A press table hangs on two of these. The user draws them out by hand to change its height, then pushes them back.

Measured backward from the front face of the table:
- Table plates from 0 to 12 mm and from 146 to 158 mm.
- Frame posts from 13 to 21 mm and from 137 to 145 mm.
- All four have 28 mm holes in line.
- Each table plate pushes down with 52.25 kN, and the posts hold it up.
- A spring clip of 3 mm wire goes through the part behind the rear plate, so that it can't work out.
- The front must stop against the table and give a hand something to pull, also with greasy gloves.
- Two per press, so 3,000 a year. Damp workshop.

Plate and post centres are 11 mm apart, so the pin bends as well as shears. At 27 mm across, shear is 52.25 kN / 573 mm² = 91 MPa. Bending is 575 Nm / 1,932 mm³ = 297 MPa. Structural steel would be close to yield, so the pin is heat-treated 42CrMo4. The 1 mm of play in the holes lets it slide in by hand.

It is turned from bar in one piece. A collar, 38 mm across and 6 mm thick, stops against the front plate, and a 32 mm handle stands 46 mm out beyond it. The handle is smooth, so its hold in greasy gloves is still to be tested. The 3.5 mm clip hole is centred 163 mm back, 5 mm behind the rear plate. The shank ends at 175 mm with a 2.5 mm chamfer that finds the next hole. Blackening gives light rust protection without adding thickness.

The model, in build123d:

```python
"""Bed pin. The front face of the table is at z = 0, and backward is -z."""

from build123d import *

BED_T = 12
BED_GAP = 134
PIN_D, PIN_L, PIN_COLLAR_D, PIN_COLLAR_L, PIN_GRIP_D, PIN_GRIP_L = 27, 175, 38, 6, 32, 52
PIN_HOLE_D, PIN_HOLE_Z = 3.5, -BED_GAP - 2 * BED_T - 5  # for the R-clip behind the bed
RIGHT = (1, 0, 0)
ON_FLOOR = (Align.CENTER, Align.CENTER, Align.MIN)
CUT = Mode.SUBTRACT


def rod(d, z0, z1, mode=Mode.ADD):
    with Locations((0, 0, z0)):
        Cylinder(d / 2, z1 - z0, align=ON_FLOOR, mode=mode)


def drill(at, along, d, depth, thread=None):
    with Locations(Plane(at, z_dir=along)):
        Cylinder(d / 2, depth, align=ON_FLOOR, mode=CUT)
        if thread:
            Cylinder(thread[0] / 2, thread[2], align=ON_FLOOR, mode=CUT)


def rims(builder, *places):
    """The round edges with the given (diameter, height)."""
    return [e for e in builder.edges().filter_by(GeomType.CIRCLE)
            if any(abs(2 * e.radius - d) + abs(e.arc_center.Z - z) < 0.01 for d, z in places)]


with BuildPart() as p:
    rod(PIN_D, -PIN_L, 0)
    rod(PIN_COLLAR_D, 0, PIN_COLLAR_L)
    rod(PIN_GRIP_D, 0, PIN_GRIP_L)
    chamfer(rims(p, (PIN_D, -PIN_L), (PIN_GRIP_D, PIN_GRIP_L)), 2.5)
    chamfer(rims(p, (PIN_COLLAR_D, 0), (PIN_COLLAR_D, PIN_COLLAR_L)), 0.5)
    drill((-PIN_D / 2, 0, PIN_HOLE_Z), RIGHT, PIN_HOLE_D, PIN_D)

result = p.part
```
